This plate carries a glass slide under a microscope lens and holds the unit that moves the slide. Positions are from the light axis, seen from above; 1,500 a year.

- Below: a bracket lip 1.5 mm thick and 7.5 mm deep, its front edge 20 mm in front of the axis. Two M2.5 screws, x = ±12, 15 mm in front, with heads 5 mm across and 2.1 mm high.
- The slide lies 4 mm above the lip. Nothing may hang below the lip or stand above the slide's seat.
- Condenser light needs a 13 mm opening and a cone widening downwards at 45 degrees a side.
- Moving unit: a foot 7.2 mm wide, 38.8 to 46 mm behind the axis. M4 thumbscrews at x = -18.8 and 15.2, and 2 mm dowels at x = -13.5 and 10, all 42.4 mm behind. Dowels reach 2.5 mm down, the screw at x = -18.8 4.9 mm (it has a 0.5 mm washer), the other 5.4 mm.
- Each thumbscrew pulls with 190 N. The foot must return within 0.2 mm.
- Wiped with 70% ethanol.

The lip and the slide height fix the thickness: 1.5 + 4 = 5.5 mm, with a rebate 7.5 mm wide across the front for the lip. I mill it from aluminium 6061 bar and anodise it black, which cuts stray light and stands the ethanol.

The light hole is 15 mm. Below a 0.4 mm land it opens at 45 degrees to 25.2 mm at the underside, so the condenser's cone is not clipped. The M2.5 heads sink into seats 2.3 mm deep, 0.2 mm below the slide's path, leaving 1.7 mm of metal above the lip.

The M4 threads go right through and use nearly the full thickness. One dowel gets a 2.03 mm hole, the other a slot 3.5 mm long and 2.03 mm wide. Two round holes would fight over any error in the dowels' spacing. The slot is 3 mm deep, so the dowel does not bottom.

The plate is 48.5 x 66 mm with 3 mm corners, and its top edges are chamfered 0.3 mm.

The model, in FreeCAD:

```python
"""Stage plate.

The origin is the middle of the underside, with +y to the back and z up; the light axis is at y = -13.
GUIDE_Y, THUMBS and DOWELS count from a line 8.2 mm behind the origin; PLATE_Y brings them to it.
"""

import FreeCAD as App
import Part
from FreeCAD import Vector

PLAY = 0.03  # running fits
LEAD_IN = 0.3
M1_6, M2, M2_5, M4 = 1.6, 2, 2.5, 4
CLEARANCE = {M1_6: 1.8, M2: 2.4, M2_5: 2.9, M4: 4.5}  # ISO 273 holes
HEAD_SEAT = {M1_6: 3.5, M2: 4.3, M2_5: 5.4}
PLATE_W, PLATE_L, STAGE, PLATE_R, PLATE_Y = 48.5, 66, 5.5, 3, -8.2
LIGHT_D, LIGHT_Y, LIGHT_LAND = 15, -13, 0.4
REBATE_W, REBATE_H = 7.5, 1.5
MOUNT_HOLES, MOUNT_SEAT = [(x, -28) for x in (-12, 12)], 2.3
GUIDE_Y = 17.6
FOOT_W = 7.2
THUMB_X, THUMB_PITCH = -18.8, 34
THUMBS = [(x, GUIDE_Y + FOOT_W / 2) for x in (THUMB_X, THUMB_X + THUMB_PITCH)]
DOWELS = [(x, THUMBS[0][1]) for x in (-13.5, 10)]
DOWEL_SLOT = (3.5, 3)
PIN_D = 2

PLATE_THUMBS = [(x, y - PLATE_Y) for x, y in THUMBS]
PLATE_DOWELS = [(x, y - PLATE_Y) for x, y in DOWELS]


def hole(x, y, radius, z=0):
    """A cylinder from height z to the top of the plate."""
    return Part.makeCylinder(radius, STAGE - z, Vector(x, y, z))


def dowel_slot():
    """One dowel of the foot finds a hole in the plate, the other this slot."""
    x, y = PLATE_DOWELS[1]
    r = (PIN_D + PLAY) / 2
    dx = DOWEL_SLOT[0] / 2 - r
    a, b = Vector(x - dx, y - r, STAGE), Vector(x + dx, y - r, STAGE)
    c, d = Vector(x + dx, y + r, STAGE), Vector(x - dx, y + r, STAGE)
    outline = Part.Wire([
        Part.LineSegment(a, b).toShape(),
        Part.Arc(b, Vector(x + dx + r, y, STAGE), c).toShape(),
        Part.LineSegment(c, d).toShape(),
        Part.Arc(d, Vector(x - dx - r, y, STAGE), a).toShape(),
    ])
    return Part.Face(outline).extrude(Vector(0, 0, -DOWEL_SLOT[1]))


plate = Part.makeBox(PLATE_W, PLATE_L, STAGE, Vector(-PLATE_W / 2, -PLATE_L / 2, 0))
corners = [e for e in plate.Edges if e.BoundBox.ZLength > STAGE / 2]
plate = plate.makeFillet(PLATE_R, corners)
rim = [e for e in plate.Edges if abs(e.CenterOfMass.z - STAGE) < 1e-4]
plate = plate.makeChamfer(LEAD_IN, rim)

plate = plate.cut(Part.makeBox(PLATE_W, REBATE_W, REBATE_H, Vector(-PLATE_W / 2, -PLATE_L / 2, 0)))

plate = plate.cut(hole(0, LIGHT_Y, LIGHT_D / 2))
cone = STAGE - LIGHT_LAND  # room for the condenser
plate = plate.cut(Part.makeCone(LIGHT_D / 2 + cone, LIGHT_D / 2, cone, Vector(0, LIGHT_Y, 0)))

for x, y in MOUNT_HOLES:
    plate = plate.cut(hole(x, y, CLEARANCE[M2_5] / 2))
    plate = plate.cut(hole(x, y, HEAD_SEAT[M2_5] / 2, STAGE - MOUNT_SEAT))
for x, y in PLATE_THUMBS:
    plate = plate.cut(hole(x, y, M4 / 2))
plate = plate.cut(hole(*PLATE_DOWELS[0], (PIN_D + PLAY) / 2))
plate = plate.cut(dowel_slot())

result = plate
Part.show(result)
```
